A dosing gantry straddles a cabinet. This is its right leg, which joins a moving foot to the cross beam and houses the end of the beam's belt.

Datum: cabinet's middle (x), beam's axis (y, positive to the rear), foot's top face (z).
- Foot: 5 mm holes at x 425.5, y 0 and 22; between them, at y 11, a fork for a 3 mm dowel that keeps the gantry square.
- It passes a housing (out to x 418, up to z 43.5) and a deck (out to x 397, up to z 81.5).
- The beam ends at x 371, z 255.5, in a flange of 52 by 58 by 4 mm with M3 holes at ±19 and ±25.5.
- A belt wheel at x 405 stands on a bracket, screwed on at y -22, x 391 and 419, z 265.5. It must be reachable for tensioning.
- Sideways load at the beam: 22 N. Room to x 450.
- Acid fumes. 200 a year.

The leg must step outward twice, over deck and housing, and still hold the beam square. Milling from 6061 bar gives the steps, dowel seat and flange seat in three set-ups.

It clears the housing by 1.5 mm and the deck's edge by 5 mm. The lowest part is the narrowest: behind the front wall its web is 11.5 mm thick and 50 mm deep. With 22 N at 255.5 mm, the moment is 5.6 N m; over a 58 by 11.5 mm section, less 11 mm of its length for threads and dowel, that is about 5 MPa.

I hollow it from the back, leaving an 8 mm front wall for the bracket's threads. Back and lower outer side stay open for tensioning and are closed by a separate sheet cover. The beam's flange sits in a 4 mm recess, backed by 5 mm of wall, with a 30 by 20 mm window for the belt. Two M4 threads and a pressed dowel fix the sole. Powder coat resists the fumes.

The part in FreeCAD (millimetres):

```python
"""Right upright."""

import math

import FreeCAD as App
import Part
from FreeCAD import Vector

DOWN = Vector(0, 0, -1)
LEFT = Vector(-1, 0, 0)
BACK = Vector(0, 1, 0)
SIDES = (-1, 1)
PITCH = {3: 0.5, 4: 0.7, 5: 0.8, 6: 1.0, 8: 1.25}
PRESS = 0.02


def corners(x, y):
    return [(i * x, j * y) for i in SIDES for j in SIDES]


def level(points, z):
    return [(x, y, z) for x, y in points]


SOLE_DOWEL_D = 3
DOWEL_L = 10
WIDTH = 790
HEIGHT = 170
FOOT_H = 12
DECK_T = 11
WALL_X = WIDTH / 2
RIM_Z = FOOT_H + HEIGHT
DECK_Z = RIM_Z + DECK_T
HOUSING_T = 23
HOUSING_Z = 89
HOUSING_H = 66
HOUSING_X = WALL_X + HOUSING_T
GANTRY_Y = 352
TONGUE_Z = 110
TONGUE_T = 3
UPRIGHT_IN, UPRIGHT_OUT, UPRIGHT_D, UPRIGHT_TOP, UPRIGHT_R, UPRIGHT_EDGE, SEAM_Z = 371, 435, 60, 402, 30, 1.5, 352
KNEE_X, KNEE_Z, SHIN_X, SHIN_Z, SOLE_Z = 402, DECK_Z + 3, HOUSING_X + 1.5, HOUSING_Z + HOUSING_H + 2, TONGUE_Z + TONGUE_T / 2
UPRIGHT_FRONT, UPRIGHT_WALL, LID_T, POCKET_R = GANTRY_Y - UPRIGHT_D / 2, 8, 2, 7.5
UPRIGHT_BACK, POCKET_Y = UPRIGHT_FRONT + UPRIGHT_D - LID_T, UPRIGHT_FRONT + UPRIGHT_WALL
SOLE_SCREWS = [(425.5, y) for y in (352, 374)]
SOLE_DOWEL = (425.5, 363)
BACK_SCREWS = [(405, 394.5), (375.5, 328), (406, 178), (425.5, 140)]
BEAM_Z = 367
FLANGE_W, FLANGE_H, FLANGE_T = 52, 58, 4
FLANGE_SCREWS = corners(19, 25.5)
HEAD_PULLEY_X = 405
BRACKET_Z = 350
BRACKET_SCREWS = [(s * 14, 27) for s in SIDES]


def rounded_face(points):
    """A flat face through pairs of a corner and its radius."""
    edges = []
    ends = []
    for i, (p, r) in enumerate(points):
        start = end = p
        if r:
            u = (points[i - 1][0] - p).normalize()
            w = (points[(i + 1) % len(points)][0] - p).normalize()
            half = u.getAngle(w) / 2
            start = p + u * (r / math.tan(half))
            end = p + w * (r / math.tan(half))
            middle = p + (u + w).normalize() * (r / math.sin(half) - r)
        if i:
            edges.append(Part.LineSegment(ends[-1][1], start).toShape())
        if r:
            edges.append(Part.Arc(start, middle, end).toShape())
        ends.append((start, end))
    edges.append(Part.LineSegment(ends[-1][1], ends[0][0]).toShape())
    return Part.Face(Part.Wire(edges))


def rounded_block(x, y, z, width, height, r, depth):
    """A block with rounded corners, centred on y and z, that runs from x along +x."""
    u, v = width / 2, height / 2
    points = [(Vector(x, y + i * u, z + j * v), r) for i, j in ((-1, -1), (1, -1), (1, 1), (-1, 1))]
    return rounded_face(points).extrude(Vector(depth, 0, 0))


def holes(part, points, way, d, depth):
    """Holes from points on a face that looks along way."""
    for p in points:
        part = part.cut(Part.makeCylinder(d / 2, depth, Vector(*p), way * -1))
    return part


def blind_threads(part, points, way, size, depth):
    part = holes(part, points, way, size, depth)
    return holes(part, points, way, size - PITCH[size], depth + 2 * PITCH[size])


def upright_outline(y):
    points = [(SHIN_X, SOLE_Z, 0), (UPRIGHT_OUT, SOLE_Z, 0), (UPRIGHT_OUT, UPRIGHT_TOP, UPRIGHT_R), (UPRIGHT_IN, UPRIGHT_TOP, 0),
              (UPRIGHT_IN, KNEE_Z, 0), (KNEE_X, KNEE_Z, 0), (KNEE_X, SHIN_Z, 0), (SHIN_X, SHIN_Z, 0)]
    return rounded_face([(Vector(x, y, z), r) for x, z, r in points])


def make_right_upright():
    """Hollowed from the back; its cover closes the back and the outer side up to the seam. Here the beam's axis lies at y 352 and the foot's top face at z 111.5."""
    inner, thick, roof, out, shin = UPRIGHT_IN + 4, UPRIGHT_IN + 9, UPRIGHT_TOP - 15, UPRIGHT_OUT + 20, UPRIGHT_OUT - 2 * LID_T
    seat = UPRIGHT_IN + FLANGE_T
    upright = upright_outline(UPRIGHT_BACK).extrude(Vector(0, UPRIGHT_FRONT - UPRIGHT_BACK, 0))
    front = [e for e in upright.Edges if e.CenterOfMass.y < UPRIGHT_FRONT + 0.01]
    upright = upright.makeFillet(UPRIGHT_EDGE, [e for e in front if e.CenterOfMass.x > SHIN_X + 1 and e.Length > UPRIGHT_R or e.CenterOfMass.z > UPRIGHT_TOP - 1])
    room = [(shin, SOLE_Z - 5, 0), (out, SOLE_Z - 5, 0), (out, SEAM_Z, 0), (UPRIGHT_OUT - 3, SEAM_Z, 0),
            (UPRIGHT_OUT - 3, roof, 2 * POCKET_R), (thick, roof, POCKET_R), (thick, 322, POCKET_R), (inner, 312, POCKET_R),
            (inner, KNEE_Z + 4, POCKET_R), (KNEE_X + 8, KNEE_Z + 4, 0), (KNEE_X + 8, SHIN_Z + 8, POCKET_R), (shin, SHIN_Z + 8, 0)]
    room = rounded_face([(Vector(x, UPRIGHT_BACK, z), r) for x, z, r in room])
    upright = upright.cut(room.extrude(Vector(0, POCKET_Y - UPRIGHT_BACK, 0)))
    upright = upright.cut(rounded_block(UPRIGHT_IN, GANTRY_Y, BEAM_Z, FLANGE_W + 0.3, FLANGE_H + 0.3, 3.2, FLANGE_T))
    # way for the belt; it lies 4 further back for a switch that only the left leg, this one's mirror image, carries
    upright = upright.cut(rounded_block(seat, GANTRY_Y + 4, BEAM_Z, 30, 20, 3.2, thick - seat))
    upright = blind_threads(upright, [(seat, GANTRY_Y + u, BEAM_Z + v) for u, v in FLANGE_SCREWS if v > 0], LEFT, 3, 6)
    upright = holes(upright, [(seat, GANTRY_Y + u, BEAM_Z + v) for u, v in FLANGE_SCREWS if v < 0], LEFT, 3, thick - seat)
    upright = blind_threads(upright, [(HEAD_PULLEY_X + u, POCKET_Y, BRACKET_Z + v) for u, v in BRACKET_SCREWS], BACK, 3, 5)
    upright = blind_threads(upright, [(x, UPRIGHT_BACK, z) for x, z in BACK_SCREWS], BACK, 3, 8)
    upright = blind_threads(upright, level(SOLE_SCREWS, SOLE_Z), DOWN, 4, 11)
    upright = holes(upright, level([SOLE_DOWEL], SOLE_Z), DOWN, SOLE_DOWEL_D - PRESS, DOWEL_L - 1)
    return upright.removeSplitter()


result = make_right_upright()
Part.show(result)
```
